The nose of our tugger vehicle needs a removable cover over its switchgear, 200 a year, with no money for a hard mould. Measure from the centre of the console's front arc, at deck level, z up. The console is a plate flush with z = 0: radius 222 mm in front, cut off at x = ±198, running back to 24 mm behind the centre, where the deck begins 1 mm further on. It carries the cover, which is cemented to a 5 mm ledge round the front arc; the ledge's depth will suit your wall. The steel deck below is at z = −90. The nose's outline is 420 mm wide and 316 mm ahead at the middle, with a front arc of 370 mm radius and 70 mm corners; the flank skins' inner faces stand at x = ±208.5. A rack passes 12 mm above z = 0, so nothing may stand higher than the console. It sees indoor dust and knocks from hands.

Two hundred large, shallow shells a year suit vacuum forming: one raised tool and 3 mm ABS sheet, then a router for the opening. The skirt has 3° of draft so that it leaves the tool.

The top is flat and flush with the console, because of the rack above. Beyond a radius of 234 mm it falls at 18° towards the nose, with a 40 mm blend. The flat underside reaches about 227.7 mm from the centre, just past the ledge's edge at 227 mm, so the cemented joint lies on flat sheet.

The opening follows the console with 0.6 mm of clearance and runs out through the back edge, so the cover is a horseshoe that fits round the plate. The skirt starts 2.5 mm inside the nose's outline and ends 0.5 mm above the steel deck. The console therefore carries the cover, not the skirt's edge. If it started 1.5 mm inside, its foot would stand only 0.03 mm inside each flank skin, and a formed shell of this width can easily come out half a millimetre too wide, so it would jam or push the skins out. The further millimetre leaves 1 mm on each side. It would also press the rear cover 0.6 mm into the 9 mm drive cable that runs beside the console there, so the wiring's designer is asked to lay that cable 1 mm further in. A 5 mm radius rounds the upper edge.

CAD program (FreeCAD, mm):

```python
"""Hood.

The origin is at floor level at the vehicle's mid-length, z up, with the nose toward -y. The brief's datum lies at (0, -402, 280).
Names that end in _S are distances from mid-length.
"""

import math

import FreeCAD as App
import Part
from FreeCAD import Vector

HALF_WIDTH = 210
DECK_Z = 280
NOSE_S = 718
NOSE_CORNER_R, NOSE_ANGLE, NOSE_FLAT = 70, 27, 4
SKIN_T = 1.5
DECK_END_S = 377
SEAM = 1
MID_Z = 190  # top of the middle deck
SHELL_T = 3
HOOD_DRAFT = 3
HOOD_PLAY = 1  # between the skirt's foot and each flank skin, as a formed shell may come out too wide
DOME_S, DOME_R, DOME_BLEND, DOME_SLOPE = 402, 234, 40, 18
HOOD_EDGE_R = 5
CONSOLE_R = 222
CONSOLE_HALF = 198
CONSOLE_PLAY = 0.6


def polar(r, angle, about=(0, 0)):
    return (about[0] + r * math.cos(math.radians(angle)), about[1] + r * math.sin(math.radians(angle)))


def wire(*curves):
    return Part.Wire([c.toShape() for c in curves])


def nose_plan(inset, back_s, z):
    """The nose seen from above, inset from the skin: a front arc, two short flats, two corners and straight flanks."""
    sin, cos = math.sin(math.radians(NOSE_ANGLE)), math.cos(math.radians(NOSE_ANGLE))
    front_r = (HALF_WIDTH - NOSE_FLAT * cos - NOSE_CORNER_R * (1 - sin)) / sin
    front = (0, front_r - NOSE_S)
    corner = polar(NOSE_FLAT, NOSE_ANGLE, polar(front_r - NOSE_CORNER_R, NOSE_ANGLE - 90, front))
    arc_end = polar(front_r - inset, NOSE_ANGLE - 90, front)
    turn = [polar(NOSE_CORNER_R - inset, a, corner) for a in (NOSE_ANGLE - 90, -30, 0)]
    points = [arc_end, *turn, (turn[-1][0], -back_s)]
    a, b, c, d, e = [Vector(x, y, z) for x, y in points]
    a2, b2, c2, d2, e2 = [Vector(-x, y, z) for x, y in points]
    return wire(
        Part.Arc(a2, Vector(0, inset - NOSE_S, z), a),
        Part.LineSegment(a, b),
        Part.Arc(b, c, d),
        Part.LineSegment(d, e),
        Part.LineSegment(e, e2),
        Part.LineSegment(e2, d2),
        Part.Arc(d2, c2, b2),
        Part.LineSegment(b2, a2),
    )


def drafted(inset, rise, draft):
    """The inset of a drafted wall, rise above its foot."""
    return inset + rise * math.tan(math.radians(draft))


def dome(wall, low_z):
    """A flat top that blends into a cone, turned about the dome's centre."""
    slope = math.radians(DOME_SLOPE)
    corner, reach = (DOME_R - wall * math.tan(slope / 2), DECK_Z - wall), 120
    rim = (corner[0] + reach, corner[1] - reach * math.tan(slope))
    blend_r = DOME_BLEND - wall
    blend_x = corner[0] - blend_r * math.tan(slope / 2)
    blend = [polar(blend_r, a, (blend_x, corner[1] - blend_r)) for a in (90, 90 - DOME_SLOPE / 2, 90 - DOME_SLOPE)]
    outline = [(0, corner[1]), *blend, rim, (rim[0], low_z - 1), (0, low_z - 1)]
    a, b, c, d, e, f, g = [Vector(x, -DOME_S, z) for x, z in outline]
    profile = wire(
        Part.LineSegment(a, b),
        Part.Arc(b, c, d),
        Part.LineSegment(d, e),
        Part.LineSegment(e, f),
        Part.LineSegment(f, g),
        Part.LineSegment(g, a),
    )
    return Part.Face(profile).revolve(Vector(0, -DOME_S, 0), Vector(0, 0, 1), 360)


def hood_body(wall, low_z, back_s):
    """The hood as a solid, wall inside its show face: a drafted skirt under a flat-topped dome."""
    plans = [nose_plan(drafted(SKIN_T + HOOD_PLAY + wall, z - MID_Z, HOOD_DRAFT), back_s, z) for z in (low_z, DECK_Z + 5)]
    body = Part.makeLoft(plans, True, True).common(dome(wall, low_z))
    # the skirt's top edges, without the back edge and the dome's own circles
    edge = [
        e for e in body.Edges
        if e.BoundBox.ZMin > low_z + 30
        and e.CenterOfMass.y < -back_s - 1
        and not isinstance(e.Curve, Part.Circle)
    ]
    return body.makeFillet(HOOD_EDGE_R - wall, edge)


def console_plan(r, half, back_s, z):
    """A disc about the dome's centre, cut off at both sides and at the back."""
    side = -DOME_S - math.sqrt(r**2 - half**2)
    a, b = Vector(-half, side, z), Vector(half, side, z)
    c, d = Vector(half, -back_s, z), Vector(-half, -back_s, z)
    return Part.Face(wire(
        Part.Arc(a, Vector(0, -DOME_S - r, z), b),
        Part.LineSegment(b, c),
        Part.LineSegment(c, d),
        Part.LineSegment(d, a),
    ))


def hood_opening():
    plan = console_plan(CONSOLE_R + CONSOLE_PLAY, CONSOLE_HALF + CONSOLE_PLAY, DECK_END_S - 15, DECK_Z - 10)
    opening = plan.extrude(Vector(0, 0, 20))
    return opening.makeFillet(6, [e for e in opening.Edges if e.BoundBox.ZLength > 10])


hood = hood_body(0, MID_Z + SEAM / 2, DECK_END_S + SEAM)
hood = hood.cut(hood_body(SHELL_T, MID_Z - 5, DECK_END_S - 20))
hood = hood.cut(hood_opening())

result = hood
Part.show(result)
```
